This housing joins a robot's upper arm to its forearm and holds both drives: the elbow axis, which is the datum, and the forearm's roll axis, square to it and 10 mm above. The elbow gear (body Ø90, flange Ø115, twelve M4 on Ø102 mm, under a stop ring of Ø119 mm) seats 128 mm to the near side of the middle plane, with the upper arm's face at 145.5 mm; the roll gear (body Ø74, flange Ø95, twelve M3 on Ø84 mm) seats 101 mm ahead, with the forearm's face at 116 mm. The elbow motor, 60 mm square, lies 90 mm behind the axis, from 67 mm on the near side to 51 mm on the far side; the roll motor, 40 mm square, lies 44.5 mm to the far side, from 50 mm ahead to 56 mm behind. V-rings of Ø132 and Ø110 mm seal the running gaps at the two gears. Covers on gaskets close the far side, with six M4, and the rear, Ø107 mm with four M4 on Ø96 mm; an earth lug takes one more M4. Peaks are 200 and 56 N m, and a crash on the elbow's end stop brings 420 N m, in coolant mist; 500 a year.

Two gears at right angles and two motors need one stiff shell with openings on four sides. Sand casting in A356 with 6 mm walls forms it round a core, and milling then finishes the seats.

The shape follows the contents. A drum surrounds the elbow gear, a barrel surrounds the roll axis, and a long case covers the motors and the elbow belt. The motors clear each other by about 4 mm. The roll motor reaches 64.5 mm to the far side, and the case runs out to 82 mm there to cover it. Its opening there is about 240 × 101 mm, and both motors go in through it. A second opening of Ø82 mm lies at the rear.

The gear walls are 14 and 11 mm thick and are threaded right through. A pad 26 mm wide inside the case's front lets a riser feed the heavy ring round the roll gear as the metal freezes. Steps at both running faces hold V-rings.

The part in FreeCAD (millimetres):

```python
"""Elbow housing. J3 is the elbow axis and J4 the forearm's roll axis.

The origin lies on J3 in the middle plane, which holds J4; x points away from the forearm, y to the far side and z up.
"""

import math
import FreeCAD as App
import Part
from FreeCAD import Vector

J4_OFFSET = 10  # J4 lies this far above J3
ARM_SEAM = 145  # from the middle plane to the seam of J3
J4_SEAM = 115.5  # from J3 to the seam of J4
SEAM = 1  # running gap at each seam
WALL = 6  # of the castings
DRAFT, BLEND = 1.2, 5
OVER = 6  # a casting's body runs this far past each face that is milled
LEAD = 0.5  # lead-in chamfer
MARK_D, MARK_L = 2.5, 9  # zero marks at the seams
PITCH = {4: 0.7, 6: 1}
GEAR_25 = {"od": 115, "pcd": 102, "count": 12, "m": 4, "body": 90}
GEAR_20 = {"od": 95, "pcd": 84, "count": 12, "m": 3, "body": 74}
SEAL_H = 4
SEAL_D = {"J3": 132, "J4": 110}
EARTH_M = 4
RIM_T = 13
GEAR_SEAT, GEAR_WALL = 128, 14  # of J3
COLLAR_R = 60
BARREL = [(-121, 59.5), (-70, 65), (-20, 70.5), (25, 72.5), (100, 68), (182, 53.5)]  # x and radius about J4
ELBOW_R, ELBOW_BLEND = 71.5, 12
FLARE, FLARE_SPREAD = 31, 66  # how far the drum flows forward into the barrel, and over what width
FLARE_END, FLARE_TUCK = 70, 19  # on the far side it draws in under the case
CASE_Z, CASE_R, CASE_EDGE = 4, 64, 14  # the case round the J3 motor and its belt
CASE_FRONT, CASE_MIDDLE, CASE_REAR = -36, 14, 108  # centres of its round ends
CASE_NEAR, CASE_FAR = 112, 82
CASE_RIM = 12
CASE_SCREW_X = (0, 90)  # along each side, with one more at each end
PRY_X, PRY_W, PRY_DEEP, PRY_IN = 19, 15, 4, 10  # a notch in the lower edge of cover and case
LUG_X, LUG_L, LUG_W, LUG_TOP, LUG_M = -88, 24, 22, 68.5, 6
J4_SEAT, J4_WALL = 101, 11
FEED_PAD_X, FEED_PAD_W, FEED_PAD_DEPTH = -81, 26, 29  # inside the case's front: through it a riser on the rim feeds the ring of the J4 seat
FEED_PAD_L = 15  # from the pad's face into the wall
ELBOW_EARTH = 28.5, 49.5  # behind the J3 gear's seat
REAR_FACE = 176
REAR_MOUTH = 82
REAR_PCD = 96


def sin(a):
    return math.sin(math.radians(a))


def cos(a):
    return math.cos(math.radians(a))


def tan(a):
    return math.tan(math.radians(a))


def at_angles(d, angles):
    return [(d / 2 * cos(a), d / 2 * sin(a)) for a in angles]


def on_circle(d, count, start=0):
    return at_angles(d, [start + 360 * k / count for k in range(count)])


def plane(origin, x_dir, z_dir):
    return App.Placement(origin, App.Rotation(x_dir, z_dir.cross(x_dir), z_dir, "ZXY"))


def near(y, x=0, z=0):
    """The plane y from the middle on the upper arm's side, looking out: its x and y are the link's x and z."""
    return plane(Vector(x, -y, z), Vector(1, 0, 0), Vector(0, -1, 0))


def far(y, x=0, z=0):
    """The plane y from the middle on the other side, looking out: its x and y are the link's x and -z."""
    return plane(Vector(x, y, z), Vector(1, 0, 0), Vector(0, 1, 0))


def ahead(d, z=0):
    """The plane d toward the tool, looking that way: its x and y are the link's -y and z."""
    return plane(Vector(-d, 0, z), Vector(0, -1, 0), Vector(-1, 0, 0))


def behind(x, z=0):
    """The plane at x, looking away from the tool: its x and y are the link's y and z."""
    return plane(Vector(x, 0, z), Vector(0, 1, 0), Vector(1, 0, 0))


def placed(shape, at):
    return shape.transformed(at.toMatrix())


def rounded(w, h, r, x=0, y=0):
    a, b = w / 2 - r, h / 2 - r
    corners = [(a, b, 0), (-a, b, 90), (-a, -b, 180), (a, -b, 270)]
    arcs = [Part.makeCircle(r, Vector(x + cx, y + cy, 0), Vector(0, 0, 1), start, start + 90) for cx, cy, start in corners]
    edges = []
    for arc, then in zip(arcs, arcs[1:] + arcs[:1]):
        edges += [arc, Part.makeLine(arc.valueAt(arc.LastParameter), then.valueAt(then.FirstParameter))]
    return Part.Wire(edges)


def prism(at, outline, low, high):
    solid = Part.Face(outline).extrude(Vector(0, 0, high - low))
    return placed(solid, at * App.Placement(Vector(0, 0, low), App.Rotation()))


def turned(profile, at):
    """The solid that a closed profile of (radius, height) sweeps about the normal of a plane."""
    points = [Vector(r, 0, h) for r, h in profile]
    face = Part.Face(Part.makePolygon(points + points[:1]))
    return placed(face.revolve(Vector(0, 0, 0), Vector(0, 0, 1), 360), at)


def rod(d, low, high, at):
    return placed(Part.makeCylinder(d / 2, high - low, Vector(0, 0, low)), at)


def lofted(sections, ruled=True):
    """A solid through (plane, outline) pairs."""
    return Part.makeLoft([placed(outline, at) for at, outline in sections], True, ruled, False, 8)


def blended(radius, *bodies):
    """Bodies joined, with a fillet along each seam between two of them."""
    skins = [body.Shells[0] for body in bodies]
    joined = bodies[0]
    for body in bodies[1:]:
        joined = joined.fuse(body).removeSplitter()
    seams = []
    for e in joined.Edges:
        point = Part.Vertex(e.valueAt(e.FirstParameter + 0.4 * (e.LastParameter - e.FirstParameter)))
        if sum(skin.distToShape(point)[0] < 0.01 for skin in skins) > 1:
            seams.append(e)
    return joined.makeFillet(radius, seams)


def drilled(at, points, d, depth):
    return [placed(Part.makeCylinder(d / 2, depth, Vector(x, y, -depth)), at) for x, y in points]


def tap_drill(m):
    return round(m - PITCH[m] + 0.01, 1)


def tapped(at, points, m, depth, through=False):
    holes = drilled(at, points, m, depth)
    if not through:
        holes += drilled(at, points, tap_drill(m), depth + 3 * PITCH[m])
    return holes


def zero_mark(at, d, angle):
    return drilled(at, at_angles(d, [angle]), MARK_D, MARK_L)


def flange_screws(gear):
    return on_circle(gear["pcd"], gear["count"], 180 / gear["count"])


def stepped(at, steps):
    profile, top = [(0, 0)], 0
    for d, depth in steps:
        profile += [(d / 2 + LEAD, -top), (d / 2, -top - LEAD), (d / 2, -depth)]
        top = depth
    return turned(profile + [(0, -top)], at)


def gear_seat(face, seat, seal, recess, gear, wall):
    """From a seam's face: the V-ring's step, the room for the gear's flange, and the gear's bore."""
    deep = (face.Base - seat.Base).Length
    return stepped(face, [(seal, SEAL_H), (recess, deep), (gear["body"], deep + wall)])


ELBOW_FACE = near(ARM_SEAM - SEAM / 2)
J3_GEAR = near(GEAR_SEAT)
ELBOW_FRONT = ahead(J4_SEAM - SEAM / 2, J4_OFFSET)
J4_GEAR = plane(Vector(-J4_SEAT, 0, J4_OFFSET), Vector(0, 1, 0), Vector(-1, 0, 0))
CASE_FACE = far(CASE_FAR, z=CASE_Z)
ELBOW_REAR = behind(REAR_FACE, J4_OFFSET)
LUG_FACE = App.Placement(Vector(LUG_X, 0, J4_OFFSET + LUG_TOP), App.Rotation())
CASE_FACE_R = CASE_R - CASE_FAR * tan(DRAFT)
CASE_SCREW_R = CASE_FACE_R - CASE_RIM / 2
CASE_SCREWS = [(CASE_FRONT - CASE_SCREW_R, 0), (CASE_REAR + CASE_SCREW_R, 0)] + [(x, s * CASE_SCREW_R) for x in CASE_SCREW_X for s in (-1, 1)]
REAR_SCREWS = on_circle(REAR_PCD, 4, 45)
ELBOW_SEATS = {
    "J3": gear_seat(ELBOW_FACE, J3_GEAR, SEAL_D["J3"], GEAR_25["od"] + 6, GEAR_25, GEAR_WALL),
    "J4": gear_seat(ELBOW_FRONT, J4_GEAR, SEAL_D["J4"], GEAR_20["od"] + 4, GEAR_20, J4_WALL),
}
ELBOW_HOLES = {
    "J3": tapped(J3_GEAR, flange_screws(GEAR_25), GEAR_25["m"], GEAR_WALL, True) + zero_mark(ELBOW_FACE, 2 * ELBOW_R, 180),
    "J4": tapped(J4_GEAR, flange_screws(GEAR_20), GEAR_20["m"], J4_WALL, True) + zero_mark(ELBOW_FRONT, 2 * COLLAR_R, 0),
    "earth": tapped(J3_GEAR, [ELBOW_EARTH], EARTH_M, GEAR_WALL, True),
    "cover": tapped(CASE_FACE, CASE_SCREWS, 4, 8),
    "rear": tapped(ELBOW_REAR, REAR_SCREWS, 4, 8),
    "lug": tapped(LUG_FACE, [(0, 0)], LUG_M, 8),
}


def barrel(wall=0):
    line = [Vector(x, r - wall, J4_OFFSET) for x, r in BARREL]
    spline = Part.BSplineCurve()
    spline.interpolate(line)
    ends = Part.makePolygon([line[-1], Vector(line[-1].x, 0, J4_OFFSET), Vector(line[0].x, 0, J4_OFFSET), line[0]])
    face = Part.Face(Part.Wire([spline.toShape()] + ends.Edges))
    return face.revolve(Vector(0, 0, J4_OFFSET), Vector(1, 0, 0), 360)


def flare_section(y, wall):
    r = ELBOW_R - wall + (ARM_SEAM - math.hypot(y, 15)) * tan(1.5) - FLARE_TUCK * (max(y, 0) / FLARE_END) ** 3
    front = Part.Ellipse(Vector(0, 0, 0), r + FLARE * math.exp(-((y / FLARE_SPREAD) ** 2)), r)
    rear = Part.makeCircle(r, Vector(0, 0, 0), Vector(0, 0, 1), -90, 90)
    return Part.Wire([front.toShape(math.pi / 2, 3 * math.pi / 2), rear])


def case_outline(r, front=CASE_FRONT):
    a, b = Vector(front, -r, 0), Vector(CASE_REAR, -r, 0)
    c, d = Vector(CASE_REAR, r, 0), Vector(front, r, 0)
    return Part.Wire([
        Part.LineSegment(a, b).toShape(),
        Part.Arc(b, Vector(CASE_REAR + r, 0, 0), c).toShape(),
        Part.LineSegment(c, d).toShape(),
        Part.Arc(d, Vector(front - r, 0, 0), a).toShape(),
    ])


def pry_notch():
    return rounded(PRY_W, 3 * PRY_DEEP, 3.5, PRY_X, CASE_FACE_R + PRY_DEEP / 2)


def case(front, y, wall=0):
    """One half of the case, from the parting out to y."""
    return lofted([(near(-t, z=CASE_Z), case_outline(CASE_R - wall - abs(t) * tan(DRAFT), front)) for t in (0, y)])


def belt_case(wall=0):
    y = wall - CASE_NEAR
    body = case(CASE_MIDDLE, y, wall)
    return body.makeFillet(CASE_EDGE - wall, [e for e in body.Edges if e.BoundBox.YMax < y + 0.1])


def elbow_drum(start=-ARM_SEAM - OVER, end=FLARE_END, wall=0):
    return lofted([(near(-y), flare_section(y, wall)) for y in range(start, end + 1, 13)], ruled=False)


def elbow_lug():
    sections = []
    for y in (-LUG_W / 2, 0, LUG_W / 2):
        inset = abs(y) * tan(DRAFT)
        sections.append((near(y, LUG_X, J4_OFFSET + LUG_TOP - 10), rounded(LUG_L - 2 * inset, 20 - 2 * inset, 3 - inset)))
    return lofted(sections)


def elbow_skin():
    skin = blended(ELBOW_BLEND, barrel(), elbow_drum(), belt_case(), case(CASE_FRONT, CASE_FAR + OVER))
    return skin.fuse(elbow_lug()).removeSplitter()


def elbow_rooms():
    """The overlapping bodies that hollow the casting."""
    front, rear = J4_WALL - J4_SEAT, REAR_FACE - RIM_T
    drum = elbow_drum(GEAR_WALL - GEAR_SEAT, FLARE_END - WALL, WALL + 0.5)
    return [
        barrel(WALL).common(rod(6 * CASE_R, front, rear, behind(0))),
        drum.common(rod(6 * CASE_R, front + 2, rear, behind(0))),  # its nose ends inside the barrel's room
        belt_case(WALL),
        case(CASE_FRONT + 4, CASE_FAR - RIM_T, WALL),
        prism(CASE_FACE, case_outline(CASE_FACE_R - CASE_RIM), -RIM_T - 1, OVER),
        rod(REAR_MOUTH, -RIM_T - 10, OVER, ELBOW_REAR),
    ]


def elbow_pads():
    """Solid metal under the lug and at the feed, each reaching into the wall."""
    return [
        prism(LUG_FACE, rounded(LUG_L, LUG_W, 4), -17, -9),
        prism(CASE_FACE, rounded(FEED_PAD_L, FEED_PAD_W, BLEND, FEED_PAD_X - FEED_PAD_L / 2), -FEED_PAD_DEPTH, OVER + 1),
    ]


elbow = elbow_skin()
for room in elbow_rooms():
    elbow = elbow.cut(room)
for pad in elbow_pads():
    elbow = elbow.fuse(pad)
for face in (ELBOW_FACE, ELBOW_FRONT, CASE_FACE, ELBOW_REAR):
    elbow = elbow.cut(placed(Part.makeBox(800, 800, 100, Vector(-400, -400, 0)), face))
for seat in ELBOW_SEATS.values():
    elbow = elbow.cut(seat)
elbow = elbow.cut(prism(CASE_FACE, pry_notch(), -PRY_IN, 0))
for holes in ELBOW_HOLES.values():
    for hole in holes:
        elbow = elbow.cut(hole)

result = elbow.removeSplitter()
Part.show(result)
```
